Inside a dry arm tube of 42.7 mm bore, a gearmotor turns a lead screw that works an underwater gripper. This part joins the gearmotor to the arm's nose and shares in holding the screw's bearing.

Measure from the gearmotor's front face, along the axis. The motor has a pilot of 10 mm, 2 mm high, and four M3 threads at radius 8.5, at 45 degrees and every 90 from there. The screw's hub, 13 mm in diameter, runs from 8 to 20 mm. Its set screw is at 14 mm and must be tightened from outside, at 90 degrees.

The bearing's outer ring is 26 mm across and 12 mm wide, or up to 0.12 mm less, and starts at 20 mm. The nose's rear face is at 22 mm; the nose holds the rest of the ring in a seat 10 mm deep, and has M3 threads at radius 17.5, at 30, 150 and 270 degrees.

The screw pushes back with up to 1,140 N, and the motor's torque is 0.8 N m. One per robot, 20 a year.

Motor, screw and bearing must share one axis, so all the bores are turned in one piece of 6061-T6, 42 mm across and 21.8 long. It stays dry and needs no finish.

The rear wall is 4 mm thick, with a 10 mm hole for the motor's pilot. The room in front of it is 23 mm wide: M3 heads at radius 8.5 reach out to 11.25 mm, so they just fit. They end at 7 mm, 1 mm short of the screw's hub.

The bearing sits 1.8 mm deep in a 26 mm seat. The nose takes the other part, and tightening the joint clamps the ring. With a seat of 2 mm the two would be 2 + 10 = 12 mm deep together, so the faces would meet first and a narrow ring could slide by up to 0.12 mm. The front face therefore stands 0.2 mm back from the nose's; the joint stays 0.08 to 0.2 mm open, and its screws press on the ring. The seats' depths mustn't use up that 0.08 mm: this one is turned to 1.8 mm +0/-0.05, and the nose's designer is asked to hold the other to 10 ±0.05 mm. The step behind the ring is 1.5 mm wide, with an area of 115 mm², and bears the screws' preload as well as the thrust. Tightened to 1 N m, each M3 screw pulls with about 1 / (0.2 x 0.003) = 1,670 N, the three with 5,000 N; that makes at most (5,000 + 1,140) / 115 = 53 MPa, where 6061-T6 yields at about 240 MPa.

Three long M3 screws run through the wall into the nose and carry 380 N each. A radial hole of 4 mm at 14 mm lets the key reach the set screw once motor and lead screw are in place.

The model, in OpenSCAD:

```openscad
// Motor mount.

$fn = 96;
eps = 0.01;

CLEAR_3 = 3.4;  // clearance hole of an M3 screw

ARM_SCREW_ANGLES = [30, 150, 270];
BARREL_D = 42;
BARREL_BOLT_R = 17.5;
THRUST_BEARING = [10, 26, 12];
DRIVE_LENGTH = 22;
DRIVE_WALL = 4;
DRIVE_ROOM = 23;
BEARING_PROUD = 2;
JOINT_GAP = 0.2;  // from the front face to the nose's, so that the screws clamp the bearing's ring
MOTOR_BOLT_R = 8.5;
MOTOR_PILOT = 10;
SET_SCREW_Z = -6;

outer = BARREL_D / 2;
seat = THRUST_BEARING[1] / 2;
floor_z = DRIVE_LENGTH - BEARING_PROUD;
front = DRIVE_LENGTH - JOINT_GAP;

module bolt_holes(r, angles) {
    for (a = angles)
        rotate([0, 0, a])
            translate([r, 0, -eps])
                cylinder(d = CLEAR_3, h = front + 2 * eps);
}

difference() {
    rotate_extrude()
        polygon([
            [MOTOR_PILOT / 2, 0],
            [outer - 0.5, 0],
            [outer, 0.5],
            [outer, front],
            [seat + 0.3, front],
            [seat, front - 0.3],
            [seat, floor_z],
            [DRIVE_ROOM / 2, floor_z],
            [DRIVE_ROOM / 2, DRIVE_WALL],
            [MOTOR_PILOT / 2, DRIVE_WALL]
        ]);

    bolt_holes(BARREL_BOLT_R, ARM_SCREW_ANGLES);
    bolt_holes(MOTOR_BOLT_R, [45:90:315]);

    // for the key of the set screw
    translate([0, 0, floor_z + SET_SCREW_Z])
        rotate([-90, 0, 0])
            cylinder(r = 2, h = outer + eps);
}
```
